Pulling a battery plug is how the operator of a spraying drone cuts its power, so the socket must sit firmly where a hand finds it. The socket is an AS150U, 28 × 13 mm in section and 24 mm long, and is to be held on a round 20 mm leg with its length parallel to the leg. Its centre belongs 23 mm from the leg's axis, its wide side facing the leg. A sharp tug along the leg may reach 100 N. The leg can't be drilled here, and the height along it must be adjustable at assembly. Sun, rain and spray reach the part. 800 a year are needed.

An undrilled leg calls for a clamp. A split collar with 4 mm walls goes round the leg, and an M3 screw through two ears closes its 2 mm slit. Until the screw is tight, the bracket slides to any height. The 100 N tug acts 23 mm off the leg's axis, so it also tilts the collar with 2.3 N m; the 16 mm height gives it a length of leg to bear on.

The socket's pocket is 28.2 × 13.2 mm, open at both ends, with 2.9 mm walls on its three free sides. The socket is glued in.

At 800 a year printing avoids a mould, and ASA stands sunlight. The bracket is printed with the leg's axis upright. The collar's hoop then lies within the layers, so tightening the screw pulls along them and doesn't peel them apart.

The part in FreeCAD (millimetres):

```python
"""Plug bracket."""

import FreeCAD as App
import Part
from FreeCAD import Vector

CLEAR = {3: 3.4, 4: 4.5, 5: 5.5, 6: 6.6}  # holes for screws
LEG_D = 20
PLUG_BRACKET_H, PLUG_Y, AS150, EAR_Y, EAR_W, EAR_SLIT = 16, 23, (28, 13, 24), -17, 11, 2  # takes an AS150U socket


def rod(d, start, way, length):
    """A round boss from start along way."""
    return Part.makeCylinder(d / 2, length, Vector(*start), Vector(*way))


def upright(d):
    """A rod around the leg's axis, with its seam at the ear."""
    shape = rod(d, (0, 0, -PLUG_BRACKET_H / 2), (0, 0, 1), PLUG_BRACKET_H)
    return shape.rotated(Vector(0, 0, 0), Vector(0, 0, 1), -90)


def block(width, depth, y):
    """A block of the bracket's height, centred on (0, y, 0)."""
    corner = Vector(-width / 2, y - depth / 2, -PLUG_BRACKET_H / 2)
    return Part.makeBox(width, depth, PLUG_BRACKET_H, corner)


plug = block(AS150[0] + 6, AS150[1] + 9, PLUG_Y - 1.5)
plug = plug.makeFillet(3, [e for e in plug.Edges if e.BoundBox.ZLength > PLUG_BRACKET_H / 2])
ear = block(EAR_W, 12, EAR_Y + 1)
bracket = upright(LEG_D + 8).multiFuse([plug, ear]).removeSplitter()

bracket = bracket.cut(upright(LEG_D))
bracket = bracket.cut(block(EAR_SLIT, LEG_D, EAR_Y))
bracket = bracket.cut(block(AS150[0] + 0.2, AS150[1] + 0.2, PLUG_Y))
bracket = bracket.cut(rod(CLEAR[3], (-EAR_W, EAR_Y, 0), (1, 0, 0), 2 * EAR_W))

result = bracket.removeSplitter()
Part.show(result)
```
